Each side of the elbow on a benchtop pH meter's arm needs a cap over the screw that sets the arm's friction, so 12,000 are needed a year for 6,000 meters. From the elbow's axis and the outer face of its round cheek, 26 mm across, a ring 22.2 mm across stands 3 mm high and carries two barbs, at front and rear, each 7 mm wide and 0.3 mm proud, with a 30 degree ramp on the underside that starts 1 mm above the face; the screw's head, 7.6 mm across, reaches 4.9 mm above the face. The part carries no load, is splashed and wiped with 70% ethanol, and must come off by hand and go back on whenever the friction is reset.

The cover has to snap on, stay on and still come off with a fingernail. It is moulded in PP, which bends repeatedly without cracking.

- A bead inside the rim, 22.3 mm across, passes the barbs and catches under them by 0.25 mm a side. Even stretched all round, that is 0.25 / 11.15 = 2.2% of strain.
- The bead's upper flank slopes at 30 degrees like the barbs' ramps, so a pull spreads the rim and frees it.
- The bead stands 0.55 mm proud of the bore, about 5%, so it can be stripped off the mould core without a slide.
- A notch 8 mm wide and 1.3 high takes the fingernail. It faces down, a quarter turn from the barbs, and leaves the bead whole where it bites.
- The ceiling is at 5.3 mm, 0.4 mm above the screw's head, under a 1.2 mm roof. The rim is 26 mm across to follow the cheek.

The model, in OpenSCAD:

```openscad
// Elbow cover.

$fn = 96;

HUB_R = 13;
RING_R = 11.1;
BARB_Z = 1;
BARB_RAMP = 30;
COVER_H = 6.5;
COVER_T = 1.2;
NAIL_NOTCH = [8, 1.3];  // under each cover
DRAFT = 2;
EDGE_R = 1.2;
eps = 0.01;

bead = RING_R + 0.05;
bore = RING_R + 0.6;
ceiling = COVER_H - COVER_T;

// The drafted outside, with its top edge rounded.
module shell() {
    edge_z = COVER_H - EDGE_R;
    edge_x = HUB_R - edge_z * tan(DRAFT) - EDGE_R / cos(DRAFT);
    steps = 24;
    rotate_extrude()
        polygon(concat(
            [[0, 0], [HUB_R, 0]],
            [for (i = [0 : steps])
                let (a = DRAFT + (90 - DRAFT) * i / steps)
                [edge_x + EDGE_R * cos(a), edge_z + EDGE_R * sin(a)]],
            [[0, COVER_H]]
        ));
}

// The inside, with the bead that snaps over the ring.
module cavity() {
    rotate_extrude()
        polygon([
            [0, -eps],
            [bore, -eps],
            [bore, 0],
            [bead, 0.7],
            [bead, BARB_Z],
            [bore, BARB_Z + (bore - bead) / tan(BARB_RAMP)],
            [bore - 0.1, ceiling],
            [0, ceiling]
        ]);
}

module nail_notch() {
    translate([-NAIL_NOTCH[0] / 2, -HUB_R - eps, -eps])
        cube([NAIL_NOTCH[0], HUB_R + eps, NAIL_NOTCH[1] + eps]);
}

difference() {
    shell();
    cavity();
    nail_notch();
}
```
